- Brings heating water from the top of a boiler's case down to its heat exchanger.
- Datum: the centre of the exchanger's return port, on its top face; x right, y toward the wall, z up.
- Lower end: upright, flush with the underside of a 3 mm brass clamp plate with a 22.1 mm hole.
- Upper end: upright at x = -48, y = 134. It passes a rubber seal at z = 280 to 282 and a 25 mm hole in the case's top, up to z = 284.
- Above the case the installer needs at least 35 mm of straight 22 mm copper tube for his fitting.
- The flow pipe, also 22 mm, stands upright at x = 0, y = 134.
- Water at up to 3 bar and 82 °C, 17 l/min.
- One per boiler, 30,000 a year.

The installer's fitting settles the tube: 22 mm copper, here with a 0.9 mm wall. At 3 bar the hoop stress is 0.3 × 20.2 / 1.8 = 3.4 MPa, and 17 l/min runs at 0.9 m/s.

The ends are 142 mm apart in plan, so the pipe needs an upright, a crossing and another upright. I bend it from one length, about 433 mm, which avoids two elbows and four soldered joints inside the case.

Both bends have a radius of 44 mm, two diameters. The wall is only 1/24 of the diameter, so the tube takes this without wrinkling only over a mandrel and against a wiper die, not bent empty. They leave 54 mm of straight between them for the bender's clamp.

The crossing lies at z = 232. The upper bend then ends at 276, so the rubber seal grips straight, round tube. The crossing passes 23 mm clear of the flow pipe. The upper end stands 44 mm above the case. The clamp plate is silver brazed to the lower end.

CAD program (FreeCAD, mm):

```python
"""Return pipe, in the boiler's coordinates: the brief's datum lies at (148, -191, 297.6)."""

import math

import FreeCAD as App
import Part
from FreeCAD import Vector

FLOOR = 100  # floor of the sealed compartment
STUBS = [(100, -57), (148, -57)]
STUB_TOP = 626
GAP = 1.6
XC, YC = -28, -124  # middle of the fin block
EX_H = 150
PORT_X = STUBS[1][0] - XC
PORT_Y = STUBS[1][1] - YC
PIPE_D = 22
PIPE_WALL = 0.9
SUMP_H = 41
RETURN_Z = 530
SUMP_Z = FLOOR + 5
EX_Z = SUMP_Z + SUMP_H + GAP
EX_TOP = EX_Z + EX_H

d = PIPE_D
wall = PIPE_WALL
r = 2 * d  # bend radius

start = Vector(XC + PORT_X, YC - PORT_Y, EX_TOP)
dx = STUBS[0][0] - start.x
dy = STUBS[0][1] - start.y
length = math.hypot(dx, dy)
rise = RETURN_Z - EX_TOP


# the path lies in one upright plane: x towards the stub, y up
def point(x, y):
    return start + Vector(dx * x / length, dy * x / length, y)


k = r * math.sqrt(0.5)  # to the middle of a bend
path = Part.Wire([
    Part.LineSegment(point(0, 0), point(0, rise - r)).toShape(),
    Part.Arc(point(0, rise - r), point(r - k, rise - r + k), point(r, rise)).toShape(),
    Part.LineSegment(point(r, rise), point(length - r, rise)).toShape(),
    Part.Arc(
        point(length - r, rise),
        point(length - r + k, rise + r - k),
        point(length, rise + r),
    ).toShape(),
    Part.LineSegment(point(length, rise + r), point(length, STUB_TOP - EX_TOP)).toShape(),
])


def sweep(radius):
    profile = Part.Wire(Part.makeCircle(radius, start))
    return path.makePipeShell([profile], True, False)


result = sweep(d / 2).cut(sweep(d / 2 - wall))
Part.show(result)
```
